In a screed's lift, the upper link contains a screw actuator that trims the head's pitch. A pair of side members must join the link's pivot barrel to the plate on which the actuator is flanged.

From the pivot's axis: the barrel is 40 mm in diameter, and the plate's near face lies 335 mm away. The plate is 96 mm wide and 80 mm high. The actuator's body, 72 mm wide, lies between the side members. A frame plate stands 43 mm behind the axis. The actuator pushes or pulls with 5 kN, and 6.5 kN at its peak. It works outdoors in grout; 80 side members are needed a year.

Compression decides this part, since a thin side member buckles long before it yields. I cut it from 6 mm S355 plate. At its narrow end it is 40 mm high, so even with hinged ends it buckles at π² × 210,000 × 720 / 335² = 13 kN, against 3.25 kN for half the peak. In 4 mm plate that would fall to 3.9 kN, too close.

Round the barrel it is 60 mm high, which leaves 19.7 × 6 = 118 mm² beside the 40.3 mm hole, or 28 MPa at the peak. The 30 mm end radius also stays clear of the frame plate behind. From there it tapers to the mounting plate.

Set flush with that plate's edges, the pair leaves 6 mm on each side of the actuator. Being flat, it needs only laser cutting, welding and powder coating.

The part in CadQuery (millimetres):

```python
"""Long top cheek."""

import cadquery as cq

SLIP = 0.3  # on a cut hole that takes a pin or a tube
LINK_W = 60
LINK_TUBE_D = 40
TOP_CHEEK_T = 6
BRIDGE = (40, 15)
TRIM_AT = 335

length = TRIM_AT

cheek = (
    cq.Workplane("XY")
    .circle(LINK_W / 2)
    .extrude(TOP_CHEEK_T)
    .union(
        cq.Workplane("XY")
        .polyline([(0, -LINK_W / 2), (length, -BRIDGE[0] / 2), (length, BRIDGE[0] / 2), (0, LINK_W / 2)])
        .close()
        .extrude(TOP_CHEEK_T)
    )
    .faces(">Z")
    .workplane(origin=(0, 0, 0))
    .hole(LINK_TUBE_D + SLIP)
)

result = cheek
```
